A magnetic coupling drives a propeller through a fixed wall: sea at 1.0 MPa inside it, a dry motor housing outside. This wall is the part. Zero is the housing's rear face, forward positive.
- Wet rotor inside: 14.7 mm across, up to +27 mm.
- Dry magnets outside: 18.2 mm bore, from +11 to +26 mm. The motor shaft ends at +30 mm.
- Housing bore 29 mm, to be sealed with a 1.5 mm O-ring.
- A tail piece screwed on behind has a recess 31 mm across and 0.9 mm deep to hold the part.
- The motor's mount, bore 26.7 mm, begins at +5 mm and must be centred. Two opposite slots in it, 2.2 mm wide and 4 mm deep, take 2 mm pins for up to 0.4 N m.
- The turning field (1,500 rpm) must pass through, so the wall must be non-magnetic.
- Quantity: ten a year.

Only 1.75 mm of radius lies between the rotors, and every tenth weakens the coupling. A 0.8 mm wall from 15.6 to 17.2 mm leaves 0.45 mm running gap inside and 0.5 mm outside. Hoop stress is 1.0 x 7.8 / 0.8 = 10 MPa. The flat end, also 0.8 mm, is worse at 0.75 x 1.0 x (7.8/0.8)² = 71 MPa, which 316 carries easily. It is non-magnetic and stands the sea. In plastic the flat end would have to be thicker.

The rear is a thick spigot that does three jobs. It fills the 29 mm bore and carries the O-ring groove. A step of 26.66 mm centres the motor's mount. Two 2 mm holes at +7.5 mm hold the pins. Its flange is 1 mm thick in a 0.9 mm recess, so the screws clamp it.

It is turned from solid bar, outside first, then bored blind while held on the spigot, so there is no weld to leak.

The model, in CadQuery:

```python
"""Separating can. Its axis is Y, forward positive. The housing's rear face, zero in the text above, lies at y = -14."""

from math import radians, tan
import cadquery as cq

EDGE = 0.4
POD_BACK = -14
POD_BORE_R = 14.5
MOUNT_BACK = -9
MOUNT_BORE_R = 13.35
PEG_Y = -6.5
PEG_DEPTH = 3.6
CAN_FLANGE_R, CAN_FLANGE_T, CAN_STEP_Y, CAN_IN, CAN_OUT, CAN_FLOOR, CAN_FRONT = 15.5, 1, -4, 7.8, 8.6, 14.6, 15.4
SMALL_GROOVE_DEPTH = 1.15
SMALL_GROOVE_W = 2
CAN_GROOVE_Y = -11.5
STERN_FACE = POD_BACK - CAN_FLANGE_T
PIN_D = 2


def turned(points):
    return cq.Workplane("XY").polyline(points).close().revolve(360, (0, 0, 0), (0, 1, 0))


def groove(y, width, r0, r1):
    return turned([(r0, y - width / 2), (r1, y - width / 2), (r1, y + width / 2), (r0, y + width / 2)])


def drilled_hole(d, depth, r, y):
    return (
        cq.Workplane("XY", origin=(r, y, 0))
        .polyline([(2, 0), (2, d / 2), (-depth, d / 2), (-depth - point_of(d), 0)])
        .close()
        .revolve(360, (0, 0, 0), (1, 0, 0))
    )


def point_of(d):
    return d / 2 / tan(radians(59))


CAN_SEAT_R, CAN_STEP_R = POD_BORE_R - 0.03, MOUNT_BORE_R - 0.02
CAN_OUTSIDE = [(CAN_OUT - 0.3, CAN_FRONT), (CAN_OUT, CAN_FRONT - 0.3), (CAN_OUT, CAN_STEP_Y), (CAN_STEP_R - EDGE, CAN_STEP_Y), (CAN_STEP_R, CAN_STEP_Y - EDGE),
               (CAN_STEP_R, MOUNT_BACK), (CAN_SEAT_R - 0.3, MOUNT_BACK), (CAN_SEAT_R, MOUNT_BACK - 0.3), (CAN_SEAT_R, POD_BACK), (CAN_FLANGE_R - 0.02, POD_BACK), (CAN_FLANGE_R - 0.02, STERN_FACE)]
CAN_INSIDE = [(CAN_IN + EDGE, STERN_FACE), (CAN_IN, STERN_FACE + EDGE), (CAN_IN, CAN_FLOOR), (0, CAN_FLOOR)]

peg_hole = drilled_hole(PIN_D, PEG_DEPTH, CAN_STEP_R, PEG_Y)

result = (
    turned([(0, CAN_FRONT), *CAN_OUTSIDE, *CAN_INSIDE])
    .cut(groove(CAN_GROOVE_Y, SMALL_GROOVE_W, POD_BORE_R - SMALL_GROOVE_DEPTH, POD_BORE_R))
    .cut(peg_hole)
    .cut(peg_hole.rotate((0, 0, 0), (0, 1, 0), 180))
)
```
